When a toy's wheel motor runs backward, its left axle must stand still so that the toy turns; forward, the axle must run freely. This part does that, and is also the axle's bearing in the gearbox wall.

Take the wall's inner face as z 0, with z into the box. The bore beyond it is 8.12 mm. Round it stand five ABS ratchet teeth, 1 mm high, between radii of 4.3 and 6.5 mm, each with one steep flank and one long ramp. Seen from inside the box, the axle turns clockwise going forward, and the steep flanks stop it counterclockwise. The axle is a steel hexagon, 4 mm across flats, along which the part must slide 1 mm. A coil spring, 9.6 mm outside and of 0.5 mm wire, pushes it toward the wall with 1.1 to 1.3 N; with the teeth home, the spring's seat is at z 2.2.

If a child shoves the toy backward under a 50 N hand, the axle brings 0.26 N m. Greased, indoors; 150,000 a year.

It slides, clicks and carries a shaft, all with little grease, so acetal is the natural choice. It is moulded with the parting at the flange.

Five teeth match those of the wall. Their steep flanks hold the axle, and ramps of about 21° let the part ride up against a spring of only 1 N. The wall's steep flanks each run parallel to their tooth's middle line, 1.1 mm off it. Flanks like that on this part would meet them 30° apart and touch only at their inner edges. At 0.26 N m these would carry 0.26 / 0.0043 = 60 N, or 12 N on each edge 1 mm long, and the wall's ABS, which yields at some 40 MPa against acetal's 60, would be crushed there to a land at least 0.3 mm wide. So this part's steep flanks are turned 30° from the middle line, which makes each tooth 1.15 mm wider at the rim, and they lie flat on the wall's. They carry 0.26 / 0.0053 = 49 N. Shared over five faces of about 2.2 × 1 mm, that is some 4.5 MPa. The cost of coarse teeth is up to 72° of free turning before they catch.

The stem is 7.88 mm across and 4.8 mm long. With the teeth home, 3.8 mm of it lies in the bore, and 2.8 mm still does when they ride over, so the axle stays supported. The hexagon hole is 4.2 mm across flats and slides freely. A flange of 13.4 × 1.2 mm carries the teeth on one side and the spring on the other.

The part in CadQuery (millimetres):

```python
"""Backstop. Slides on the left axle. Its teeth click over those of the case going forward, and hold the left wheel going back.
Here z = 0 is the toothed face of the flange, which lies 1 mm inside the wall's inner face when the teeth are home; z points into the box."""

import math
import cadquery as cq

HEX = 4
JOURNAL = 8
DOG_R = (4, 6.5)
DOG_H = 1
DOGS = 5
FLANK_TURN = 30  # of the steep flanks from the tooth's middle line: the wall's run parallel to theirs, and these lie flat on them
DOG_FORM = {"wheel": (-2.45, 0.15, 1.05, 1.15), "backstop": (-1.15, -1.05, -0.15, 2.45)}  # foot, crest, crest, foot: two ratchets of opposite hand


def socket(mouth, bottom, flats):
    """A hexagon hole with a lead-in at its mouth, open upward. The backstop's is wide, and slides."""
    hexagon = (
        cq.Workplane("XY", origin=(0, 0, bottom))
        .polygon(6, 2 * flats / math.sqrt(3))
        .extrude(mouth - bottom)
    )
    r = (flats + 0.9) / 2
    lead_in = cq.Solid.makeCone(
        r, r - 0.6 * math.tan(math.radians(42)), 0.6, cq.Vector(0, 0, mouth), cq.Vector(0, 0, -1)
    )
    return hexagon.union(cq.Workplane(obj=lead_in))


CLUTCH_D = 2 * DOG_R[1] + 0.4


def backstop_dog():
    """A ratchet tooth that stands on z = 0."""
    a, b, c, d = DOG_FORM["backstop"]  # the wall's teeth; these have the same ramps
    cosine, sine = math.cos(math.radians(FLANK_TURN)), math.sin(math.radians(FLANK_TURN))

    def section(wall, ramp):
        """wall: how far the wall's steep flank lies off its own tooth's middle line, at the height where it meets this section."""
        near, far = ((x, (wall - x * sine) / cosine) for x in (DOG_R[0], DOG_R[1] + 1))
        return [near, far, (far[0], ramp), (near[0], ramp)]

    # each foot meets a crest of the wall
    tooth = (
        cq.Workplane("XY")
        .polyline(section(-b, d))
        .close()
        .workplane(offset=DOG_H)
        .polyline(section(-a, c))
        .close()
        .loft(ruled=True)
    )
    ring = (
        cq.Workplane("XY", origin=(0, 0, -1))
        .circle(DOG_R[1])
        .circle((JOURNAL + 0.6) / 2)
        .extrude(3)
    )
    return tooth.intersect(ring)


BUSH_FLANGE = 1.2

flange = cq.Workplane("XY").circle(CLUTCH_D / 2).extrude(BUSH_FLANGE)
journal = (
    cq.Workplane("XY")
    .circle(JOURNAL / 2 - 0.06)
    .extrude(-4.8)
    .faces("<Z")
    .edges()
    .chamfer(0.4)
)
part = flange.union(journal)

dog = backstop_dog().rotate((0, 0, 0), (0, 1, 0), 180)
for k in range(DOGS):
    part = part.union(dog.rotate((0, 0, 0), (0, 0, 1), 360 * k / DOGS))

result = part.cut(socket(BUSH_FLANGE, -9, HEX + 0.2))
```
